This housing carries a hydraulic motor's shaft bearings and hangs the motor outdoors by four bolts at 45 degrees on a 160 mm circle, 3,000 a year. Behind the mounting face, 95 mm bearing rings, clamped by a cover with six M6 screws on a 110 mm circle, one on top, end at 72.5 mm, and a 121 x 12 mm plate ends level with the stator at 108.5 mm, where four M16 bolts on a 103 mm square enter 25 mm, pulling 115 kN each, two 10 mm pins enter 14 mm at 69 mm radius (2 and 8 o'clock from behind) and a 5 mm drain channel, ringed by a 7 x 1.5 mm O-ring, opens at 68 mm radius (5 o'clock). The bearings press with 41 kN in front and 21 kN oppositely behind, torque reaches 1,880 Nm, and oil at 60 bar leaves behind them by that channel or a G1/4 port above.

A square flange, a round neck and a wide rear joint in one piece suit sand casting, here in ductile iron GJS-600, machined at seats, joints and holes.

- The 124 mm neck and its fillet leave 14.5 mm from the mounting bolts' centres to the iron. Round the 95 mm seat its wall is 14.5 mm, and full torque twists it with only 16 x 1,880,000 x 124 / (π x (124⁴ - 95⁴)) = 8 MPa.
- Behind the neck the body swells to a square, which gives the M16 threads, 28 mm deep, their iron.
- The bearing seat opens at the mounting face, so both are turned in one chucking. It ends at a 2 mm shoulder.
- The plate's recess is 11.98 mm deep, so the bolts clamp the 12 mm plate.
- If the pins carry all the torque, each bears 1,880 / (2 x 0.069) = 13,600 N, about 97 MPa on 10 x 14 mm of iron.
- Drain port and channel both reach the bore 84 mm back, behind the bearings. A plugged cross drilling joins the channel to it.

The part in build123d (millimetres):

```python
"""Bearing housing. z = 0 is the mounting face, Z runs to the rear, and Y is up."""

import math
from build123d import *

M6 = (6, 1)
M16 = (16, 2)
G14 = (13.157, 1.337)
EDGE, LEAD_IN = 0.5, (0.7, 2)  # chamfers: of turned edges, and of bores that an O-ring or a close fit enters
FLANGE = (72.5, 71, 10)
BLOCK = (72, 67, 14)
BULGE_R = 70
HOUSING_L, FLANGE_T, NECK_D, DRAFT = 108.5, 22, 124, 1.2
FLANGE_CAST, FLANGE_FACED = 25, 131  # the back of the flange is faced down to this diameter, for the mounting bolts
DOME = (66, 60.5), (80, 69.5), (92, 92)  # (radius, z) of the shoulder behind the neck
MOUNT_CIRCLE = 160
MOUNT_HOLE = 15
DRAIN_Z, DRAIN_SPOT, PLUG_SEAT = 84, 25, 69.5
PLUG_TAP = 13
PLUG_DRILL = 11.8
CASE_D = 91
SCREW_CIRCLE = 110
SCREW_TAP = 13
BEARING_D = 95
BEARING_T = 23
CUP_W = 17.5
SPACER_L = 21
CONE_Z = 11
SPACER_Z = CONE_Z + BEARING_T
CUPS_TO = SPACER_Z + SPACER_L + CUP_W
GEAR_Z = HOUSING_L
TIE_SQUARE = 103
TIE_TAP = 28
PIN_L = 30
PIN_R = 69
PIN_ANGLE = 30
PIN_IN = 16
PIN_SLIP = 10.05
PLATE_D = 121
WEAR_T = 12
NIP = 0.02  # a seat is so much shallower than its plate, which is clamped as the sections close face to face
WEAR_Z = GEAR_Z - WEAR_T
CHECK_Z = 87
RETURN_D, RETURN_R, RETURN_ANGLE, RETURN_PAST = 5, 68, -60, 3
RETURN_L = HOUSING_L - DRAIN_Z + RETURN_PAST, CHECK_Z + RETURN_PAST  # in this housing, and in the valve housing at the motor's rear
CROSS_D, CROSS_LEAN, CROSS_FROM, CROSS_L = 4.2, 15, 12, (39, 65)  # a cross drilling in each of the two housings; both lean, to pass a check valve in the valve housing
EXPANDER_D = 5
EXPANDER_SEAT = 8
RETURN_SINK = 10
RETURN_SINK_L = 1.15
UP, DOWN = (Align.CENTER, Align.CENTER, Align.MIN), (Align.CENTER, Align.CENTER, Align.MAX)
CUT = Mode.SUBTRACT


def polar(r, degrees):
    return r * math.cos(math.radians(degrees)), r * math.sin(math.radians(degrees))


def circle_of(r, count, start=0):
    return [polar(r, start + 360 * k / count) for k in range(count)]


MOUNT_HOLES = circle_of(MOUNT_CIRCLE / 2, 4, 45)
COVER_SCREWS = circle_of(SCREW_CIRCLE / 2, 6, 30)
TIE_BOLTS = circle_of(TIE_SQUARE / math.sqrt(2), 4, 45)
PINS = circle_of(PIN_R, 2, PIN_ANGLE)
RETURN = polar(RETURN_R, RETURN_ANGLE)
CROSS_AT = [Pos(*RETURN, z) * Rot(0, 0, CROSS_LEAN) * Location((0, -CROSS_FROM, 0), (90, 0, 0)) for z in (DRAIN_Z, CHECK_Z)]


def turned(*points, mode=Mode.ADD):
    """Revolves a half section of (radius, z) points; a third number is the radius of a fillet that leads to its point."""
    with BuildSketch(Plane.XZ) as half:
        with BuildLine():
            for a, b in zip(points, points[1:] + points[:1]):
                if b[2:]:
                    RadiusArc(a[:2], b[:2], b[2])
                else:
                    Line(a[:2], b)
        make_face()
    revolve(half.sketch.faces(), Axis.Z, mode=mode)


def ring(bore, d, z0, z1, mode=Mode.ADD):
    turned((bore / 2, z0), (d / 2, z0), (d / 2, z1), (bore / 2, z1), mode=mode)


def lead_in(d, z):
    turned((d / 2, z), (d / 2 + LEAD_IN[0], z), (d / 2, z + LEAD_IN[1]), mode=CUT)


def rims(part, *places):
    """The round edges at these (diameter, z)."""
    return [e for e in part.edges().filter_by(GeomType.CIRCLE) for d, z in places if abs(2 * e.radius - d) + abs(e.arc_center.Z - z) < 0.01]


def drilled(d, depth, point=140):
    """A blind hole with the drill's point, down from each current location."""
    Cylinder(d / 2, depth, align=DOWN, mode=CUT)
    with Locations((0, 0, -depth)):
        Cone(0, d / 2, d / 2 / math.tan(math.radians(point / 2)), align=DOWN, mode=CUT)


def countersunk(d):
    Cone(d / 2, d / 2 + EDGE, EDGE, align=DOWN, mode=CUT)


def tapped(thread, depth):
    d, pitch = thread
    Cylinder(d / 2, depth, align=DOWN, mode=CUT)
    drilled(d - pitch, depth + 2 * pitch)


def cross_drilled(depth):
    drilled(EXPANDER_D, EXPANDER_SEAT, 118)
    drilled(CROSS_D, depth, 118)


def from_front(places, z=0):
    return [Location((x, y, z), (180, 0, 0)) for x, y in places]


def from_rear(places, z):
    return [Location((x, y, z)) for x, y in places]


def from_above(places, y):
    return [Location((x, y, z), (-90, 0, 0)) for x, z in places]


def bulged_square(middle, corner, radius):
    with BuildSketch() as outline:
        Polygon(*[polar(corner * math.sqrt(2) if k % 2 else middle, 45 * k) for k in range(8)], align=None)
        corners = outline.vertices().sort_by_distance((0, 0, 0))
        fillet(corners[4:], radius)
        fillet(outline.vertices().sort_by_distance((0, 0, 0))[:4], BULGE_R)
    return outline.sketch


def bearing_housing_casting(stock=0):
    """Parted at x = 0, with stock on both end faces."""
    neck, reach, lean = NECK_D / 2, FLANGE[0], FLANGE[0] * math.tan(math.radians(DRAFT))
    with BuildPart() as casting:
        with BuildSketch(Plane.XZ) as half:
            with BuildLine():
                Polyline(DOME[2], (DOME[2][0], HOUSING_L + stock), (0, HOUSING_L + stock), (0, 10), (neck + 6, 10),
                         (neck + 6, FLANGE_CAST - lean), (neck, FLANGE_CAST - lean), (neck, DOME[0][1] - 1.5), DOME[0])
                ThreePointArc(*DOME)
            make_face()
            fillet(half.vertices().filter_by(lambda v: abs(v.X - neck) < 0.01), 5)
        revolve(axis=Axis.Z)
        extrude(bulged_square(*BLOCK), HOUSING_L + stock, mode=Mode.INTERSECT)
        fillet(casting.edges().filter_by(lambda e: e.geom_type == GeomType.BSPLINE), 3)
        with BuildPart():
            extrude(Pos(0, 0, -stock) * bulged_square(*FLANGE), FLANGE_CAST + stock + 1)
            with BuildSketch(Plane.XZ):
                Polygon((-reach, -stock), (reach, -stock), (reach, FLANGE_CAST - lean), (0, FLANGE_CAST), (-reach, FLANGE_CAST - lean), align=None)
            extrude(amount=reach + 1, both=True, mode=Mode.INTERSECT)
    return casting.part


with BuildPart() as housing:
    add(bearing_housing_casting())
    ring(0, CASE_D, 0, HOUSING_L, CUT)
    ring(0, BEARING_D, 0, CUPS_TO, CUT)
    ring(0, PLATE_D, WEAR_Z + NIP, HOUSING_L, CUT)
    ring(FLANGE_FACED, 2 * MOUNT_CIRCLE, FLANGE_T, FLANGE_CAST + 1, CUT)
    lead_in(BEARING_D, 0)
    chamfer(rims(housing, (PLATE_D, HOUSING_L)), EDGE)
    with Locations(from_front(MOUNT_HOLES)):
        Cylinder(MOUNT_HOLE / 2, FLANGE_T, align=DOWN, mode=CUT)
        countersunk(MOUNT_HOLE)
    with Locations(from_front(COVER_SCREWS)):
        tapped(M6, SCREW_TAP)
    with Locations(from_rear(TIE_BOLTS, HOUSING_L)):
        tapped(M16, TIE_TAP)
        countersunk(M16[0])
    with Locations(from_rear(PINS, HOUSING_L)):
        drilled(PIN_SLIP, PIN_L - PIN_IN + 2)
    with Locations(from_above([(0, DRAIN_Z)], PLUG_SEAT)):  # drain port, G1/4
        Cylinder(DRAIN_SPOT / 2, 5, align=UP, mode=CUT)
        Cylinder(G14[0] / 2, PLUG_TAP, align=DOWN, mode=CUT)
        Cylinder(PLUG_DRILL / 2, PLUG_SEAT, align=DOWN, mode=CUT)
    with Locations((*RETURN, HOUSING_L)):  # drain channel
        Cylinder(RETURN_SINK / 2, RETURN_SINK_L, align=DOWN, mode=CUT)
        drilled(RETURN_D, RETURN_L[0])
    with Locations(CROSS_AT[0]):
        cross_drilled(CROSS_L[0])

result = housing.part
```
